Two push switches on a motorcycle's handlebar, for the horn and the headlamp flash, need the same small carrier for their fixed contacts. The contacts are two brass rivets, 11 mm apart, with 3 x 0.8 mm heads and 1.6 mm shanks that grip 1.5 mm; wires are soldered to their tails. Midway between them sits the switch's return spring, 4 mm in diameter, whose seat lies 6 mm below the tops of the heads. The carrier slides into grooves 1.72 mm wide between two posts of the housing. In one switch the grooves are 17.3 mm apart at their floors and take its ends; in the other they are 10.3 mm apart and take its long sides. The posts overlap the carrier's edges by 0.9 mm. A thumb at full push presses the two rivets with 100 N in all. At two to each product, 400,000 are needed a year.

The soldering iron decides the material: phenolic, moulded, doesn't soften round the rivets. One block of 17 x 10 mm serves both switches, because either pair of its edges fits a pair of grooves. Its plate is 1.5 mm thick, as the rivets need.

Held at its ends, the block is bent by 50 N at each rivet, about 2.6 mm from its support, or 130 N·mm. On a plain plate that gives about 42 MPa at the rivets' holes, too much for a brittle material with sharp holes. Two ribs on the back, 1.3 mm wide and 1.6 mm high, bring it down to about 24 MPa. They are 14.4 mm long and 7.4 mm over both, so they clear the posts in either switch.

The spring stands in a well, 4.4 mm wide at its mouth and 6 mm deep below the heads' tops, which keeps it upright.

CAD program (CadQuery, mm):

```python
"""Contact block. Carries the two rivets of a push switch, their heads at z = 0, and a well for its spring."""

from math import radians, tan
import cadquery as cq

DRAFT = 1
HEAD_H = 0.8
SHANK_D = 1.6
SHANK_L = 1.5
BLOCK_L, BLOCK_W, BLOCK_PITCH, WELL_D, WELL_DEPTH = 17, 10, 11, 4.4, 6
BLOCK_RIB, BLOCK_RIB_PITCH = (14.4, 1.3, 1.6), 6.1  # length, width, height: they carry a push past the rivets' holes, and fit between the posts


def slope(angle):
    return tan(radians(angle))


def level(z):
    return cq.Workplane("XY", origin=(0, 0, z))


def pillar(d, z0, z1, flare):
    """Round boss or hole, d across at z0, that widens by flare degrees toward z1."""
    length = abs(z1 - z0)
    return cq.Workplane(
        obj=cq.Solid.makeCone(
            d / 2,
            d / 2 + length * slope(flare),
            length,
            cq.Vector(0, 0, z0),
            cq.Vector(0, 0, z1 - z0),
        )
    )


rib_l, rib_w, rib_h = BLOCK_RIB

block = level(-HEAD_H).rect(BLOCK_L, BLOCK_W).extrude(-SHANK_L).edges("|Z").fillet(0.5)
ribs = level(-HEAD_H - SHANK_L).rarray(1, BLOCK_RIB_PITCH, 1, 2).rect(rib_l, rib_w).extrude(-rib_h)

result = (
    block.union(ribs)
    .union(pillar(WELL_D + 2.5, -HEAD_H, -WELL_DEPTH - 1.3, -DRAFT))
    .cut(pillar(WELL_D, 0, -WELL_DEPTH, -DRAFT))
    .copyWorkplane(level(0))
    .rarray(BLOCK_PITCH, 1, 2, 1)
    .hole(SHANK_D + 0.1)
)
```
